Design the floor that carries the electronics tray in the body of a small unmanned aircraft, 15 a year.

It lies between two upright frames, 6 mm thick, whose facing sides are 174 mm apart. Take the front frame's rear face as y = 0 and the aircraft's centre as x = 0. Each frame has two slots, 40.3 mm wide and 4.3 mm high, centred at x ±40. The body's sides leave room to x ±120.

The tray stands on four rubber mounts, 15 mm across with M4 studs, at x ±92, y 21 and 141. Two antennas hang below on M6 studs at (−45, 44) and (45, 114). At x ±89.5 a screw's tip stands 1 mm out of the rear frame, level with the floor.

Tray and electronics weigh about 0.7 kg and load the floor with 9 g rearward on a catapult and 4 g downward. The bay can get damp.

The loads are small: 0.7 × 9.81 × 9 = 62 N rearward and 27 N down. What matters is low mass and a floor that sets the two frames square while the glue dries. Plywood 4 mm thick fills the slots, bonds to the frames and is stiff enough. Laser cutting gives the outline, tabs and holes in one pass with no tool; varnish then seals it against damp.

The floor is 212 mm wide, which leaves 14 mm of wood outside the mounts' centres, so their 15 mm feet rest fully on it. Two 40 mm tabs at each end reach 6 mm, through the frame's full thickness, and carry the downward load into it. The rearward load presses the floor's rear edge against the rear frame.

The mounts get 4.5 mm holes and the antennas 6.6 mm. The rear corners are cut back 4 mm from x = 83.5 outward, or the screw tips would hold the floor off the frame. An opening of 50 × 120 mm with 20 mm corners takes weight out of the middle.

The part in build123d (millimetres):

```python
"""Equipment floor. y runs aft from the aircraft's nose, so the brief's y = 0 is at y = 356 here. The brief's front frame is GEAR_FRAME and its rear frame BAY_FRAME. The underside is on z = 0."""

from build123d import *

CLEAR = {2: 2.4, 2.2: 2.6, 2.9: 3.3, 3: 3.4, 4: 4.5, 5: 5.5, 6: 6.6, 8: 9, 10: 10.5}  # clearance holes by screw size
PLY = 6
THIN_PLY = 4
FRAMES = NOSE_FRAME, GEAR_FRAME, BAY_FRAME, FRONT_FRAME, REAR_FRAME, SPRING_FRAME, BOOM_FRAME = 190, 350, 530, 770, 1044, 1126, 1215
TAB = 40  # width of the tabs on decks and floors
TAB_PITCH = 80
FLOOR_WIDTH = 212
TRAY_Y = 437
TRAY_MOUNTS = (184, 120)
ANTENNA_AT = [(-45, 400), (45, 470)]
DOOR_HINGE = (89.5, 285)


def corners(length, width):
    return [(x * length / 2, y * width / 2) for x in (1, -1) for y in (1, -1)]


def window(xs, ys, radius=0):
    face = Face.make_rect(xs[1] - xs[0], ys[1] - ys[0], Plane((sum(xs) / 2, sum(ys) / 2, 0)))
    return face.fillet_2d(radius, face.vertices()) if radius else face


def disc(diameter, x=0, y=0):
    return Face(Wire.make_circle(diameter / 2, Plane((x, y, 0))))


def both_sides(*faces):
    return [*faces, *(-face.mirror(Plane.YZ) for face in faces)]


def plate(outline, thick, cuts=(), both=False):
    with BuildPart() as piece:
        with BuildSketch():
            add(outline)
            for cut in cuts:
                add(cut, mode=Mode.SUBTRACT)
        extrude(amount=thick / 2 if both else thick, both=both)
    return piece.part


def tabbed(width, ys, reach=PLY):
    """A deck between two frames, with two tabs into each."""
    with BuildSketch() as outline:
        add(window((-width / 2, width / 2), ys))
        add(both_sides(window(((TAB_PITCH - TAB) / 2, (TAB_PITCH + TAB) / 2), (ys[0] - reach, ys[1] + reach))))
    return outline.sketch


cuts = [*(disc(CLEAR[4], x, TRAY_Y + y) for x, y in corners(*TRAY_MOUNTS)), *(disc(CLEAR[6], *p) for p in ANTENNA_AT), window((-25, 25), (380, 500), 20),
        *both_sides(window((DOOR_HINGE[0] - 6, 200), (BAY_FRAME - 4, BAY_FRAME + 4), 2))]  # the rear corners clear the screw tips in BAY_FRAME

result = plate(tabbed(FLOOR_WIDTH, (GEAR_FRAME + PLY, BAY_FRAME)), THIN_PLY, cuts)
```
